Between a router spindle and the foot of its ram goes an adapter, and that is your part. Datum is the centre of the joint; sizes are across and up.

The spindle weighs 11 kg and is 106 mm wide and 120 mm deep. Its back has M8 threads, 17 mm deep, at (±35, ±55), and 8 mm dowel holes, 12 mm deep, at (0, ±70). The ram's milled seat is 12 mm thick and 180 mm wide, with 9 mm holes at (±40, ±85) and dowel holes at (0, ±70). Those screws can only be turned from inside the ram. The spindle's axis must stand 80 mm ahead of the seat, parallel to it.

The cutter's tip takes 300 N in any horizontal direction, 287 mm below the datum. The ram ends 105 mm below it. Dusty air. 12 a year.

The spindle's half depth is 60 mm and its axis must stand 80 mm out, so the plate is 20 mm thick. It is milled from 6061 aluminium with both faces parallel, because any taper would tilt the cutter. The outline is 200 × 210 mm and ends level with the ram's foot.

The spindle goes on first, from behind. Its four M8 heads sink into counterbores 9 mm deep, 1 mm below the face, so the plate still lies flat on the seat. The ram's screws come from inside the ram, so their four holes are tapped through the plate.

Two 8 mm dowels are pressed through it and stick out 10 mm on each side. A changed spindle then returns to the same place. The cutter's moment, 300 × 287 = 86.1 N m, puts about 390 N on each spindle screw over their 110 mm spacing.

The part in build123d (millimetres):

```python
"""Spindle plate. x runs across and y up the ram; z = 0 lies on the ram's seat and z = -20 on the spindle, so UP here points into the ram."""

from typing import NamedTuple
from build123d import *

UP = Vector(0, 0, 1)
DOWN = -UP
HANG = (Align.CENTER, Align.CENTER, Align.MAX)
PITCH = {3: 0.5, 4: 0.7, 5: 0.8, 6: 1, 8: 1.25, 10: 1.5, 20: 2.5}
TAP_DRILL = {3: 2.5, 4: 3.3, 5: 4.2, 6: 5, 8: 6.8, 10: 8.5}
CLEARANCE = {3: 3.4, 4: 4.5, 5: 5.5, 6: 6.6, 8: 9, 10: 11, 12: 13, 20: 22}
CAP_HEAD = {3: (5.5, 2.5), 4: (7, 3), 5: (8.5, 4), 6: (10, 5), 8: (13, 6), 10: (16, 8)}  # ISO 4762: head, key
PLATE_T = 20
CORNER_R = 3
DOWEL_D = 8
DOWEL_PRESS = 0.03
SPACER_W, SPACER_H = 200, 210
SPACER_SCREWS, SPINDLE_SCREWS = (80, 170), (70, 110)
SPINDLE_DOWELS = 140


def place(origin, up=UP, x=None):
    return Location(Plane(origin, x_dir=x, z_dir=up))


def row(count, pitch, middle=0):
    return [middle + (k - (count - 1) / 2) * pitch for k in range(count)]


def corners(spans, u=0, v=0):
    return [(a, b) for a in row(2, spans[0], u) for b in row(2, spans[1], v)]


def level(points, z):
    return [(x, y, z) for x, y in points]


class Holes(NamedTuple):
    """Like holes, drilled from their mouths."""
    mouths: list
    along: Vector
    d: float
    depth: float
    thread: float = 0
    thread_depth: float = 0
    pitch: float = 0
    blind: bool = False
    reamed: bool = False
    counterbore: tuple = (0, 0)
    countersink: float = 0


def clear(size, mouths, along, depth, sunk=0):
    return Holes(mouths, along, CLEARANCE[size], depth, counterbore=(CAP_HEAD[size][0] + 1, sunk) if sunk else (0, 0))


def tapped(size, mouths, along, depth, blind=False, fine=0):
    pitch = fine or PITCH[size]
    return Holes(mouths, along, size - fine if fine else TAP_DRILL[size], depth + 2 * pitch * blind, size, depth, pitch, blind)


def drill(*groups):
    for holes in groups:
        with Locations(*(place(mouth, -holes.along) for mouth in holes.mouths)):
            if holes.blind:
                Cylinder(holes.d / 2, holes.depth, align=HANG, mode=Mode.SUBTRACT)
                with Locations((0, 0, -holes.depth)):
                    Cone(0, holes.d / 2, 0.3 * holes.d, align=HANG, mode=Mode.SUBTRACT)
            Cylinder((holes.thread or holes.d) / 2, holes.thread_depth or holes.depth, align=HANG, mode=Mode.SUBTRACT)
            if holes.counterbore[0]:
                Cylinder(holes.counterbore[0] / 2, holes.counterbore[1], align=HANG, mode=Mode.SUBTRACT)
            if holes.countersink:
                Cone(0, holes.countersink / 2, holes.countersink / 2, align=HANG, mode=Mode.SUBTRACT)


SPACER_TAPS = tapped(8, level(corners(SPACER_SCREWS), 0), DOWN, PLATE_T)
SPINDLE_HOLES = clear(8, level(corners(SPINDLE_SCREWS), 0), DOWN, PLATE_T, sunk=9)
SPACER_DOWEL_HOLES = Holes([(0, y, 0) for y in row(2, SPINDLE_DOWELS)], DOWN, DOWEL_D - DOWEL_PRESS, PLATE_T, reamed=True)

with BuildPart() as plate:
    with BuildSketch():
        RectangleRounded(SPACER_W, SPACER_H, CORNER_R)
    extrude(amount=-PLATE_T)
    drill(SPACER_TAPS, SPINDLE_HOLES, SPACER_DOWEL_HOLES)

result = plate.part
```
